Design the cover that protects a motor's encoder from coolant and knocks and carries its cable receptacle. Measure from the joint face and the shaft axis. The cover fits over a register of 85.92 mm diameter, 6 mm long, which carries an O-ring, and is held by four M4 screws at 78 x 108 mm. The encoder inside is 77 mm across and 38 mm high, with wires reaching about 52 mm from the joint. The receptacle points upward, centred 33 mm behind the joint, the underside of its plate 66.6 mm above the axis. It has a 38 mm square plate, M3 screws on a 29.4 mm square, a 28.6 mm barrel, and contacts reaching 15 mm below the plate. A flat gasket under it works at 1.2 mm. Nothing may extend more than 78 mm behind the joint. We build 10,000 a year.

A closed shell with a side opening is natural for die casting, so I use A380 with a core for the room and a slide for the opening through the boss. The wall is 2.4 mm and the length 55.5 mm, which leaves 53.1 mm inside for the wire loop.

The mouth is bored to 86 mm for the O-ring. That bore would cut away the shell's wall, so a collar keeps 2.8 mm of metal round it. The pocket that lightens the boss's foot starts outside this collar and cannot break into the seal.

The foot is a 104 mm square, 7 mm thick, with ears out to the four screws. On the boss, a square window leaves solid corners for blind M3 threads. Four 1.2 mm lands stop the receptacle's plate, so the screws cannot crush the gasket. Each side has five fins.

The model, in build123d:

```python
"""Encoder cover."""

import functools
import math
from build123d import *

STOCK = 0.5
LEAD_IN = 0.5
CLEARANCE = {3: 3.4, 4: 4.5, 5: 5.5, 8: 9}
PITCH = {3: 0.5, 4: 0.7, 5: 0.8, 8: 1.25, 12: 1.75}
GASKET_GAP = 1.2
LAND = 5.2
FLANGE_THICK = 18
REGISTER_LONG = 6
FRAME_LONG = 122
FRAME_END = -FLANGE_THICK - FRAME_LONG
SIGNAL_AT, SIGNAL_TOP = -185, 88
SIGNAL_SHELL = dict(plate=38, holes=29.4, thread=31.8, mouth=27.5, barrel=28.6)     # size 20, 1 1/4-18 UNEF
SHELL_HIGH = 19
SHELL_PLATE = 2.4
BRACKET_PAD = 12
COVER_AT, COVER_LONG, COVER_ROUND, COVER_WALL, COVER_DRAFT = FRAME_END - BRACKET_PAD, 55.5, 43, 2.4, 0.8
COVER_FLANGE, COVER_FLANGE_THICK, COVER_CORNER = 104, 7, 12
COVER_EAR, COVER_EAR_CORNER = 12, 3
COVER_SCREW_PITCH = (78, 108)
COVER_SEAT, COVER_COLLAR = 86, 2.8                 # the register, and the collar that keeps the wall round it
COVER_BOSS, COVER_BOSS_LEAN, COVER_BOSS_BLEND = 40.5, 5, 3
COVER_BOSS_TOP = SIGNAL_TOP - SHELL_HIGH - SHELL_PLATE - GASKET_GAP
RIB_PITCH, RIB_BLEND, RIB_END = 10.3, 1.2, 0.9     # degrees from rib to rib; radii at their roots and over their ends
SIDE_RIBS, SIDE_RIB_TIP, SIDE_RIB_THICK = range(-2, 3), 46.8, 3.8          # five fins a side, their tips in one plane
CORNER_RIBS, CORNER_RIB_HIGH, CORNER_RIB_ROUND = range(3, 6), 1.7, 2.4     # three low beads above and below them


def lean(depth, degrees):
    """How far a drafted wall leans over its depth."""
    return depth * math.tan(math.radians(degrees))


def polar(radius, degrees):
    return radius * math.cos(math.radians(degrees)), radius * math.sin(math.radians(degrees))


def on_square(side):
    return [(x * side / 2, y * side / 2) for x, y in ((1, 1), (-1, 1), (-1, -1), (1, -1))]


COVER_SCREWS = [(x * COVER_SCREW_PITCH[0], y * COVER_SCREW_PITCH[1]) for x, y in on_square(1)]


def half_section(points):
    """A closed outline of (radius, z) or (radius, z, fillet) points, to be revolved about z."""
    with BuildSketch(Plane.XZ) as section:
        Polygon(*[point[:2] for point in points], align=None)
        for r, z, radius in [point for point in points if len(point) == 3]:
            fillet(section.vertices().sort_by_distance((r, z, 0))[0], radius)
    return section.sketch


def tapped_hole(size, thread, deep):
    """Half section of a blind tapped hole that runs down from z = 0."""
    core = (size - PITCH[size]) / 2
    return half_section([(0, 0), (size / 2, 0), (size / 2, -thread), (core, -thread), (core, -deep), (0, -deep - lean(core, 31))])


@functools.cache
def tap(size, thread, deep):
    with BuildPart() as hole:
        revolve(tapped_hole(size, thread, deep), Axis.Z)
    return hole.part


def cover_flange(more=0):
    """The square foot of the encoder cover, with an ear for each screw."""
    with BuildSketch(mode=Mode.PRIVATE) as outline:
        RectangleRounded(COVER_FLANGE + 2 * more, COVER_FLANGE + 2 * more, COVER_CORNER + more)
        with GridLocations(COVER_SCREW_PITCH[0], 0, 2, 1):
            RectangleRounded(COVER_EAR + 2 * more, COVER_SCREW_PITCH[1] + COVER_EAR + 2 * more, COVER_EAR_CORNER + more)
        fillet([v for v in outline.vertices() if abs(abs(abs(v.X) - COVER_SCREW_PITCH[0] / 2) - COVER_EAR / 2 - more) < 0.01 and abs(v.Y) < COVER_SCREW_PITCH[1] / 2], COVER_EAR_CORNER - more)
    return outline.sketch


M3_HOLE = (7.5, 9.5)
COVER_BORE = [(COVER_SEAT / 2 + LEAD_IN, 0), (COVER_SEAT / 2, 1), (COVER_SEAT / 2, REGISTER_LONG + 0.5), (COVER_SEAT / 2 - 3, REGISTER_LONG + 3.5)]
SIGNAL_FACE = Plane((0, COVER_BOSS_TOP, COVER_AT - SIGNAL_AT), x_dir=(1, 0, 0), z_dir=(0, 1, 0))


def lands(shell):
    """What a receptacle's plate is screwed down on; its gasket lies round them."""
    with BuildPart(mode=Mode.PRIVATE) as pads:
        with Locations(*on_square(shell["holes"])):
            Cone(LAND / 2, LAND / 2 - 0.1, GASKET_GAP, align=(Align.CENTER, Align.CENTER, Align.MIN))
    return pads.part


def boss_window():
    """The opening under the encoder receptacle: a square that leaves four corners for the screws."""
    with BuildSketch(mode=Mode.PRIVATE) as window:
        Rectangle(SIGNAL_SHELL["holes"] + 1.6, SIGNAL_SHELL["holes"] + 1.6)
        with Locations(*on_square(SIGNAL_SHELL["holes"] + 7.6)):
            RectangleRounded(14, 14, 2.4, mode=Mode.SUBTRACT)
        fillet([v for v in window.vertices() if max(abs(v.X), abs(v.Y)) > SIGNAL_SHELL["holes"] / 2], 1.5)
    return window.sketch


@functools.cache
def cover_room():
    """What the main core of the die forms."""
    inside, deep = COVER_ROUND - COVER_WALL, COVER_LONG - COVER_WALL
    with BuildPart() as room:
        revolve(half_section([(0, -STOCK), (inside, -STOCK), (inside - lean(deep, 1.4), deep), (0, deep)]), Axis.Z)
        fillet(room.edges().sort_by(Axis.Z)[-1], 1.5)
    return room.part


@functools.cache
def cover_slide_core():
    """What the slide forms: the opening down through the boss."""
    with BuildPart() as core:
        with BuildSketch(SIGNAL_FACE):
            add(boss_window())
        extrude(amount=-32, taper=1.7)
        add(cover_room(), mode=Mode.SUBTRACT)
    return core.part


def cover_section():
    """The ribbed wall and the boss at the joint face."""
    with BuildSketch(mode=Mode.PRIVATE) as section:
        Circle(COVER_ROUND)
        for side in (0, 180):
            for k in SIDE_RIBS:
                crest = (SIDE_RIB_TIP - SIDE_RIB_THICK / 2) / math.cos(math.radians(k * RIB_PITCH))
                with Locations(Rot(0, 0, side + k * RIB_PITCH) * Pos(crest / 2 + 10, 0)):
                    SlotCenterToCenter(crest - 20, SIDE_RIB_THICK)
            with Locations(*[polar(COVER_ROUND + CORNER_RIB_HIGH - CORNER_RIB_ROUND, side + way * k * RIB_PITCH) for way in (-1, 1) for k in CORNER_RIBS]):
                Circle(CORNER_RIB_ROUND)
        Rectangle(COVER_BOSS, COVER_BOSS_TOP + 10, align=(Align.CENTER, Align.MIN))
        roots = lambda: [v for v in section.vertices() if abs(math.hypot(v.X, v.Y) - COVER_ROUND) < 1e-4]
        fillet([v for v in roots() if abs(v.X) > COVER_BOSS / 2 + 2], RIB_BLEND)
        fillet([v for v in roots() if abs(v.X) < COVER_BOSS / 2 + 2 and v.Y > 0], COVER_BOSS_BLEND)
        fillet(section.vertices().group_by(Axis.Y)[-1], 3)
    return section.sketch


@functools.cache
def cover_casting():
    face = Plane.XY.offset(-STOCK)
    with BuildPart() as casting:
        with BuildSketch(face):
            add(cover_section())
        extrude(amount=COVER_LONG + STOCK, taper=COVER_DRAFT)
        with BuildSketch(Plane.YZ):                # the boss's back leans in
            Polygon((COVER_ROUND, COVER_LONG), (COVER_BOSS_TOP + 12, COVER_LONG - lean(COVER_BOSS_TOP + 12 - COVER_ROUND, COVER_BOSS_LEAN)), (COVER_BOSS_TOP + 12, COVER_LONG), align=None)
        extrude(amount=COVER_BOSS, both=True, mode=Mode.SUBTRACT)
        fillet([edge for edge in casting.edges() if edge.center().Z > COVER_LONG - 4 and abs(edge.center().Y - COVER_ROUND) > 0.01], RIB_END)
        revolve(half_section([(0, 0), (COVER_ROUND + COVER_COLLAR, 0), (COVER_ROUND + COVER_COLLAR, COVER_FLANGE_THICK), (COVER_ROUND - 1, COVER_FLANGE_THICK + 2 * COVER_COLLAR),
                              (0, COVER_FLANGE_THICK + 2 * COVER_COLLAR)]), Axis.Z)
        with BuildSketch(face):
            add(cover_flange())
        extrude(amount=COVER_FLANGE_THICK + STOCK, taper=2)
        split(bisect_by=SIGNAL_FACE, keep=Keep.BOTTOM)
        with Locations(SIGNAL_FACE.location):
            add(lands(SIGNAL_SHELL))
        add(cover_room(), mode=Mode.SUBTRACT)
        add(cover_slide_core(), mode=Mode.SUBTRACT)
        with BuildSketch(face) as foot:            # the boss's foot is cored, outside the collar
            with Locations((0, COVER_BOSS_TOP - 18.5)):
                Rectangle(COVER_BOSS - 6, 30)
            Circle(COVER_ROUND + COVER_COLLAR, mode=Mode.SUBTRACT)
            fillet(foot.vertices(), 2)
        extrude(amount=15, taper=2.7, mode=Mode.SUBTRACT)
    return casting.part


with BuildPart() as cover:
    add(cover_casting())
    revolve(half_section([(COVER_FLANGE, 0), *COVER_BORE, (0, COVER_BORE[-1][1]), (0, -2), (COVER_FLANGE, -2)]), Axis.Z, mode=Mode.SUBTRACT)
    with Locations(*COVER_SCREWS):
        Cylinder(CLEARANCE[4] / 2, 20, mode=Mode.SUBTRACT)
    with Locations(*[SIGNAL_FACE.location * Pos(x, y, GASKET_GAP) for x, y in on_square(SIGNAL_SHELL["holes"])]):
        add(tap(3, *M3_HOLE), mode=Mode.SUBTRACT)

result = cover.part
```
